- Encloses a hand switch's ratchet and carries the upper bearings of its two shafts; 400 a year.
- Datum: main shaft axis on the mounting face, Y outboard. The face is 71 mm wide.
- Wheel: 18 mm radius with a lug to 25 mm; wheel and pawl reach 8.2 mm up.
- Pawl shaft at (28.5, 25.5), in a 12 x 10 mm bush. The pawl swings 15° outward and must stop with its back at Y = 32.3. Its 5 mm spring pushes outboard at X = 16.
- Main shaft: bush 20 mm outside, 14 mm long, with a 30 x 2 mm flange on top. A hand lever turns just above, at 27.8 mm.
- A finger lever, 7 mm thick, sits on the pawl shaft, below the hand lever's path.
- Stop pins, 6 mm, at (±21, 8), 14.6 mm proud; 0.9 kN each on this part.
- M6 threads at (31.5, 9.5) and (-20, -25).
- Pawl shaft load here: 1.7 kN.

This cover is mainly a bearing block, so its accurate holes are all cut from below in one set-up: both bush seats and the stop-pin seats. It is milled from 6061-T6 and anodised. The pawl shaft's 1.7 kN on a 12 x 10 mm seat is 14 MPa.

The room is 9 mm high. It has a 27 mm radius round the wheel and a bay for the pawl that ends at Y = 32.3, so the wall itself is the pawl's stop. A shallow pocket in that wall keeps the spring in place.

The block is 27 mm high for the main bush but drops to 19 mm outboard of Y = 17. There the finger lever lies beside the block, its top below the hand lever. The main bush's flange is sunk to stand 0.6 mm proud, so the hand lever can rub only on bronze.

The stop pins also locate the cover, one in a hole and one in a slot. Two engraved ticks mark off and full.

The part in CadQuery (millimetres):

```python
"""Ratchet cover."""

import cadquery as cq

LEAD_IN = 0.5
PIN_SLIP = 0.02
REAM_STOCK, REAM_ROOM = 0.2, 1  # a reamed hole is drilled so much smaller and deeper
COUNTERBORE = {6: (6.6, 11, 6.5), 8: (9, 14, 8.5)}  # hole, recess and its depth for ISO 4762 heads
DOWEL_SLOT_L = 7.5  # the cover takes its first stop pin in a hole and its second in a slot, so their distance may scatter or grow
LUG_W = 10
STOP_D = 6
STOP_SEAT = 7.5
STOP_PINS = [(x, (LUG_W + STOP_D) / 2) for x in (21, -21)]  # off and full
PAWL_AT = (28.5, 25.5)
PAWL_BUSH_D = 12
SPRING_X = 16
COVER, COVER_X, COVER_R, COVER_H, COVER_EDGE_R = 69.5, 5, 8, 27, 1
LEDGE_Y, LEDGE_H = 17, 19
COVER_SCREWS = [(31.5, 9.5), (-20, -25)]
COVER_RECESS_D = 12.5
COVER_RECESS = 7.6
ROOM_R, ROOM_H = 27, 9
ROOM_X, ROOM_Y, ROOM_CORNER = (-18, 35.5), (15.5, 32.3), 6.5  # the pawl's room
SEAT_W, SEAT_DEPTH, SEAT_R = 10, 0.8, 2.1  # the spring's seat in the wall
TICK_FROM, TICK_TO, TICK_W = 18, 23, 0.6  # off and full
COVER_BUSH, BUSH_PROUD = (16, 20, 14, 30, 2), 0.6
FLANGE_RECESS_D = COVER_BUSH[3] + 0.4


def top(z):
    return cq.Workplane("XY", origin=(0, 0, z))


def seat(d, depth, lead=LEAD_IN):
    """A reamed or bored hole with its lead-in."""
    return (
        cq.Workplane("XZ")
        .polyline([(0, 0), (d / 2 + lead, 0), (d / 2, -lead), (d / 2, -depth), (0, -depth)])
        .close()
        .revolve(360, (0, 0), (0, 1))
    )


def blind_seat(d, depth):
    drilled = cq.Workplane("XY").circle(round(d - REAM_STOCK, 1) / 2).extrude(-(depth + REAM_ROOM))
    return seat(d, depth).union(drilled)


def rounded_block(x, y, height, r):
    """A block on the XY plane between two x and two y, its upright edges rounded."""
    return (
        cq.Workplane("XY", origin=(x[0], y[0], 0))
        .box(x[1] - x[0], y[1] - y[0], height, centered=False)
        .edges("|Z")
        .fillet(r)
    )


def cover_block(height, outboard=COVER / 2):
    return rounded_block((COVER_X - COVER / 2, COVER_X + COVER / 2), (-COVER / 2, outboard), height, COVER_R)


def ratchet_room():
    seat_top = ROOM_Y[1] + SEAT_DEPTH
    spring_seat = rounded_block(
        (SPRING_X - SEAT_W / 2, SPRING_X + SEAT_W / 2), (seat_top - SEAT_W, seat_top), ROOM_H, SEAT_R
    )
    return (
        cq.Workplane("XY")
        .circle(ROOM_R)
        .extrude(ROOM_H)
        .union(rounded_block(ROOM_X, ROOM_Y, ROOM_H, ROOM_CORNER))
        .union(spring_seat)
    )


cover = (
    cover_block(COVER_H, LEDGE_Y)
    .faces(">Z")
    .edges()
    .fillet(COVER_EDGE_R)
    .union(cover_block(LEDGE_H))
    .cut(ratchet_room())
)

# bush and screws
flange_recess = COVER_BUSH[4] - BUSH_PROUD
cover = (
    cover.copyWorkplane(top(COVER_H))
    .pushPoints([(0, 0)])
    .circle(FLANGE_RECESS_D / 2)
    .cutBlind(-flange_recess)
    .cut(seat(COVER_BUSH[1], COVER_H).translate((0, 0, COVER_H - flange_recess)))
    .copyWorkplane(top(COVER_H))
    .pushPoints(COVER_SCREWS)
    .cboreHole(COUNTERBORE[6][0], COVER_RECESS_D, COVER_RECESS)
)

# pawl bush and first stop pin
cover = cover.cut(seat(PAWL_BUSH_D, COVER_H).translate((*PAWL_AT, LEDGE_H))).cut(
    blind_seat(STOP_D, STOP_SEAT).rotate((0, 0, 0), (1, 0, 0), 180).translate((*STOP_PINS[0], ROOM_H))
)

# slot for the second stop pin: it holds across the pins' line only
cover = (
    cover.copyWorkplane(top(ROOM_H))
    .pushPoints(STOP_PINS[1:])
    .slot2D(DOWEL_SLOT_L, STOP_D + PIN_SLIP)
    .cutBlind(STOP_SEAT)
    .copyWorkplane(top(ROOM_H))
    .pushPoints(STOP_PINS[1:])
    .slot2D(DOWEL_SLOT_L + 2 * LEAD_IN, STOP_D + PIN_SLIP + 2 * LEAD_IN)
    .cutBlind(LEAD_IN, taper=45)
)

# ticks
tick_x = (TICK_FROM + TICK_TO) / 2
cover = (
    cover.copyWorkplane(top(COVER_H))
    .pushPoints([(tick_x, 0), (-tick_x, 0)])
    .slot2D(TICK_TO - TICK_FROM + TICK_W, TICK_W)
    .cutBlind(-0.45 * TICK_W, taper=45)
)

result = cover
```
